The rear of a rover's box needs a splash seal under the deck and another over the belly. Both plates are screwed down and the deck is opened for service, so the seal must recover. Two per rover, 60 a year.

Measure from the rear panel's inner face, on the centreline. The seal's path has a floor 2.1 mm from the plate everywhere:
- along the panel, from x = -66 to 66, on a ledge 3 mm wide;
- forward at each end on wings 3 mm wide, whose outer faces are at x = ±66, to 20 mm from the panel;
- outward from there in rebates 3 mm wide, lying 17 to 20 mm from the panel.

The plate ends at x = ±89.5, where a flange of the side cover begins 0.5 mm further out. No gap may be left at that seam.

Splash must not find a joint, so the whole path is one piece: a hat-shaped strip that runs along the panel, forward on both wings and outward in the rebates. Butted straight strips would leave four corners to leak.

Closed-cell foam does not soak up water and comes back after the deck has been off. At 3 mm thick it is squeezed to 2.1 mm, which is 30%. That closes small unevenness without bowing the plate between its screws.

The strip is 3 mm wide throughout, to fill ledge, wings and rebates. Its ends run on to x = ±93, so they lie 3 mm under the side covers' flanges and bridge the seam.

It is laser-cut flat from sheet, which needs no die for 60 a year. The outline is symmetrical, so the same piece serves above and below.

The part in build123d (millimetres):

```python
"""End seal: a foam strip along the rear panel, forward on the wings and outward in the rebates. The panel's inner face is y = 0, and forward is -y"""

from build123d import *

PROFILE_W = 20
SHEET = 2
BOX_W = 220
FLANGE = 20
WALL_X, SEAM_X = BOX_W / 2 - SHEET, BOX_W / 2 - FLANGE
CORNER_RAIL_L = 42
STRIP_T = 3
STRIP_X = SEAM_X + 3
FRAME_X = WALL_X - CORNER_RAIL_L

with BuildPart() as part:
    with BuildSketch():
        with Locations((0, -PROFILE_W)):
            Rectangle(2 * STRIP_X, STRIP_T, align=(Align.CENTER, Align.MIN))
            Rectangle(2 * FRAME_X, PROFILE_W, align=(Align.CENTER, Align.MIN))
            Rectangle(2 * (FRAME_X - STRIP_T), PROFILE_W - STRIP_T, align=(Align.CENTER, Align.MIN), mode=Mode.SUBTRACT)
    extrude(amount=STRIP_T)

result = part.part
```
